Cold R134a vapour returns from an evaporator to a compressor that rocks on rubber mounts; allow 1 mm at its socket. Design the pipe between them. Flow is 0.86 g/s, at its thinnest 5.8 kg/m³, near −24 °C.

Datum: mouth of the compressor's socket; x right seen from the rear, y forward, z up, mm.
- Compressor socket: bore 6.5, facing rearward.
- Evaporator end: stainless tube, bore 6.5, mouth at (0, 4, 262), also facing rearward, fixed.
- The pipe will be lagged to 18 mm outside diameter.
- Room for pipe and lagging: x −86 to 95, back to y −27. Insulation stands at y 8 above z 92. Another lagged pipe fills the space above z 69 to the right of x 23.

The circuit is sealed for life. 1,500 units a year, one in each.

A straight drop between the two mouths would be stiff, and the rocking would work on the brazed joints. So the pipe wanders in one plane, 13 mm behind the compressor's socket: left to x −68, down to z 60, right to x 76, down to z 0 and back to the socket. These long legs bend and twist a little instead. I estimate 30 MPa or less for 1 mm of movement, still to be tested.

It is copper, 6.35 × 0.8 mm, silver-brazed 8 mm deep at each end. The 4.75 mm bore has 17.7 mm², so the vapour runs at 0.86/5.8/17.7 × 1,000 = 8.4 m/s, fast enough to carry oil along.

All six bends are 90° at 13 mm radius, with at least 34 mm straight between them for the bender's clamp. The lagging keeps about 5 mm from the rear limit, and the run at z 60 passes under the other pipe with no gap: the two laggings touch at z 69, which does no harm, as both are soft foam.

The part in build123d (millimetres):

```python
"""Suction line.

The solid's origin is the centre of the pipe's upper end, 8 mm inside the evaporator's tube: (0, 12, 262) from the brief's datum.
The constants below count from the whole bath's origin, which lies at (16, 166, -140) from that datum. The axes point the same way.
"""

from build123d import *

LINE_D = 6.35
LINE_WALL = 0.8
LINE_R = 13
LAP = 8
STUB_X, STUB_Y, STUB_Z = 16, -162, 402  # the mouth of the evaporator's tube is at x = -STUB_X
SUCTION = (-STUB_X, -166, 140)
REAR_RUN = -179
SUCTION_LOOP = (-84, 60, 200)
CUT = Mode.SUBTRACT
SUCTION_BENDS = [(x, REAR_RUN, z) for z, ends in ((STUB_Z, (-STUB_X, SUCTION_LOOP[0])), (SUCTION_LOOP[2], SUCTION_LOOP[:2]), (SUCTION[2], (SUCTION_LOOP[1], -STUB_X))) for x in ends]
SUCTION_LINE = ([(-STUB_X, STUB_Y + LAP, STUB_Z), *SUCTION_BENDS, Vector(SUCTION) + (0, LAP)], LINE_R, LINE_D, LINE_WALL)


def tube(path, radius, d, wall=None):
    """A bent tube or rod that starts at the origin."""
    with BuildPart() as bent:
        with BuildLine() as centre:
            FilletPolyline(*[Vector(p) - Vector(path[0]) for p in path], radius=radius)
        with BuildSketch(Plane((0, 0, 0), z_dir=Vector(path[1]) - Vector(path[0]))):
            Circle(d / 2)
            if wall:
                Circle(d / 2 - wall, mode=CUT)
        sweep(path=centre.wire())
    return bent.part


result = tube(*SUCTION_LINE)
```
